Between a robot's last reducer and whatever tool the customer fits sits one round part. Tools are changed often, and they must always find the same place.

- Tool side: the face of 160 kg palletizers, with a 63 mm bore, ten M10 threads and two opposite 10 mm dowels, all twelve evenly spaced on a 125 mm circle.
- Reducer side: a flat output face of 118 mm with a 63 mm spigot, 5 mm high, and six M10 threads, 18 mm deep, on a 90 mm circle. Their angle to the tool's holes is free.
- A fixed ring surrounds the part, 164 mm inside.
- The two faces may lie up to 25 mm apart.
- Load: 100 kg of tool and goods, and up to 460 N·m of turning torque, both ways.
- 150 a year, indoors.

Round, with two hole circles and a centring bore, the flange is a turned part; the hole circles are then milled. C45 gives threads that stand frequent tool changes, and blackening protects the faces without adding thickness.

The outside is 160 mm, 2 mm clear of the ring all round. A single bore of 63.02 mm runs right through, so the same cut centres the part on the reducer's spigot and the tool in the part.

The reducer's screws must lie below the tool face. Counterbores of 18 mm, 11 mm deep, sink their heads. In a 22 mm flange that leaves 11 mm under each head. I turn this circle by 15°, so each screw falls midway between two tool holes. That leaves 8 mm of steel between counterbore and thread; in line it would be 3.5 mm.

460 N·m on a 45 mm radius is 1.7 kN for each of six screws, which friction under a tight M10 can carry.

CAD program (build123d, mm):

```python
"""Tool flange."""

import math
from typing import NamedTuple
from build123d import *

def polar(r, angle, o=(0, 0)):
    return o[0] + r * math.cos(math.radians(angle)), o[1] + r * math.sin(math.radians(angle))


def ring(pcd, count, start=0, o=(0, 0)):
    return [polar(pcd / 2, start + 360 * k / count, o) for k in range(count)]


PITCH = {3: 0.5, 4: 0.7, 5: 0.8, 6: 1, 8: 1.25, 10: 1.5, 12: 1.75, 16: 2, 20: 2.5, 25: 1.5, 32: 1.5, 40: 1.5, 45: 1.5}
CLEAR = {4: 4.5, 5: 5.5, 6: 6.6, 8: 9, 10: 11, 12: 13.5, 16: 17.5, 20: 22}
COUNTERBORE = {6: 11, 8: 15, 10: 18, 12: 20, 16: 26, 20: 33}


class Holes(NamedTuple):
    """Like holes in one face. kind: drill, tap, ream, flat (a counterbore), pocket (milled) or seat (bored to a fit).
    cored: what is open before machining; under: how far the face lies below what a tool holder must clear; lead: the lead-in chamfer; fine: a fine pitch."""
    what: str
    kind: str
    plane: Plane
    points: list
    d: float
    depth: float
    through: bool = False
    cored: float = 0
    under: float = 0
    lead: float = 0
    fine: float = 0

    def pitch(self):
        return self.fine or PITCH[self.d]

    def spots(self):
        return [self.plane.from_local_coords(p) for p in self.points]

    def tapped(self):
        return self.depth + 2.2 * self.pitch() * self.through

    def full(self):
        return self.depth + (2 * self.pitch() if self.kind == "tap" else 1 if self.kind == "ream" else 0) * (not self.through)

    def drilled(self, d):
        return round(self.full() + 0.3 * d + self.through * (3 * self.pitch() if self.kind == "tap" else 2), 2)


def under(z):
    return Plane((0, 0, z), (1, 0, 0), (0, 0, -1))


def sunk(what, plane, points, size, thickness, sink, **words):
    """Clearance holes with counterbores for socket screws."""
    return [Holes(what, "drill", plane, points, CLEAR[size], thickness, True, **words), Holes(what, "flat", plane, points, COUNTERBORE[size], sink, **words)]


def machine(features):
    """Cuts the features out of the part that is being built. Blind taps and reamed holes are drilled on past their depth."""
    for h in features:
        r = h.d / 2
        line = [(0, 0.5), (r + h.lead, 0.5), *([(r + h.lead, 0), (r, -h.lead)] if h.lead else []), (r, -h.depth - 0.5 * h.through)]
        if h.kind in ("tap", "ream") and not h.through:
            core = round(h.d - h.pitch(), 1) / 2 if h.kind == "tap" else r - 0.15
            line += [(core, -h.depth), (core, -h.full())]
        tool = Solid.revolve(half_section([*line, (0, line[-1][1])]), 360, Axis.Z)
        add([h.plane.location * Pos(p) * tool for p in h.points], mode=Mode.SUBTRACT)


def half_section(points):
    return Face(Wire.make_polygon([(r, 0, z) for r, z in points]))


def turned(outside, inside=(), features=()):
    """A lathe piece between two (radius, z) outlines, with its holes."""
    with BuildPart() as piece:
        revolve(half_section([*outside, *(list(inside)[::-1] or [(0, outside[-1][1]), (0, outside[0][1])])]), Axis.Z)
        machine(features)
    return piece.part


def rim(d, z0, z1, chamfer=0.5):
    """The outline of a plain diameter with both edges broken; a negative chamfer gives a bore's."""
    return [(d / 2 - chamfer, z0), (d / 2, z0 + abs(chamfer)), (d / 2, z1 - abs(chamfer)), (d / 2 - chamfer, z1)]


FLANGE_T = 22
TOOL_OUTPUT_PCD = 90
FLANGE_CIRCLE = ring(125, 12)
FLANGE_DOWELS, FLANGE_TAPS = FLANGE_CIRCLE[::6], [p for k, p in enumerate(FLANGE_CIRCLE) if k % 6]
TOOL_FLANGE = rim(160, 0, FLANGE_T, 1), rim(63.02, 0, FLANGE_T, -1)
FLANGE_SCREWS = sunk("reducer screws", under(0), ring(TOOL_OUTPUT_PCD, 6, 15), 10, FLANGE_T, 11)
FLANGE_HOLES = [*FLANGE_SCREWS, Holes("tool screws", "tap", under(0), FLANGE_TAPS, 10, FLANGE_T, True), Holes("dowels", "ream", under(0), FLANGE_DOWELS, 10, 8)]

result = turned(*TOOL_FLANGE, FLANGE_HOLES)
```
